Two service openings in the floor of a benchtop robot let a technician reach controls and motors from below. Each needs a removable closure.

From the opening's middle:

- The opening is 600 × 80 mm in a flat 2 mm steel floor.
- The floor has M4 nuts at x = −290, 0 and 290, y = ±48.
- At the front opening, neighbouring screw heads begin at y = −58; at both openings, the machine's feet begin at x = ±337.
- The floor's underside stands 15 mm above the bench.

It carries no load and sees only dust and handling indoors. It must come off with a hand tool, and either closure must fit either opening. 400 a year.

230 V wiring runs above the front opening, so the closure must not open without a tool, and a metal one must be earthed. The floor is earthed, but painted.

With no load to carry, a flat plate is enough: 1.5 mm DC01, laser-cut and zinc-plated. It needs no fold, because six screws draw it against the stiffer floor. The zinc stays unpainted, so that the bare screw heads earth the plate through the floor's nuts, whose threads must be kept free of paint.

The plate is 632 × 112 mm, so it overlaps the opening by 16 mm all round. The screw lines run along the middle of the long overlaps, 8 mm from either edge. The long sides end at 56 mm, 2 mm short of the neighbouring screw heads.

The holes are 4.5 mm for M4, which takes up the scatter of nuts 580 mm apart. Plate and button heads together hang less than 4 mm below the floor, so more than 11 mm stays free above the bench.

The corners have a 5 mm radius. The pattern is symmetrical both ways, so a hatch cannot be put on wrongly.

The part in FreeCAD (millimetres):

```python
"""Hatch."""

import FreeCAD as App
import Part
from FreeCAD import Vector

SIDES = (-1, 1)
CLEAR = {3: 3.4, 4: 4.5, 5: 5.5, 6: 6.6, 8: 9}
SKIN_T = 1.5
HATCH_OPENING = (600, 80)
HATCH_LAP = 16
HATCH_SCREWS = [(x, s * (HATCH_OPENING[1] + HATCH_LAP) / 2) for x in (-290, 0, 290) for s in SIDES]


x, y = (size / 2 + HATCH_LAP for size in HATCH_OPENING)
hatch = Part.makeBox(2 * x, 2 * y, SKIN_T, Vector(-x, -y, -SKIN_T))
corners = [e for e in hatch.Edges if abs(e.BoundBox.ZLength - SKIN_T) < 0.01]
hatch = hatch.makeFillet(5, corners)
holes = [Part.makeCylinder(CLEAR[4] / 2, SKIN_T, Vector(u, v, -SKIN_T)) for u, v in HATCH_SCREWS]
hatch = hatch.cut(holes)

result = hatch
Part.show(result)
```
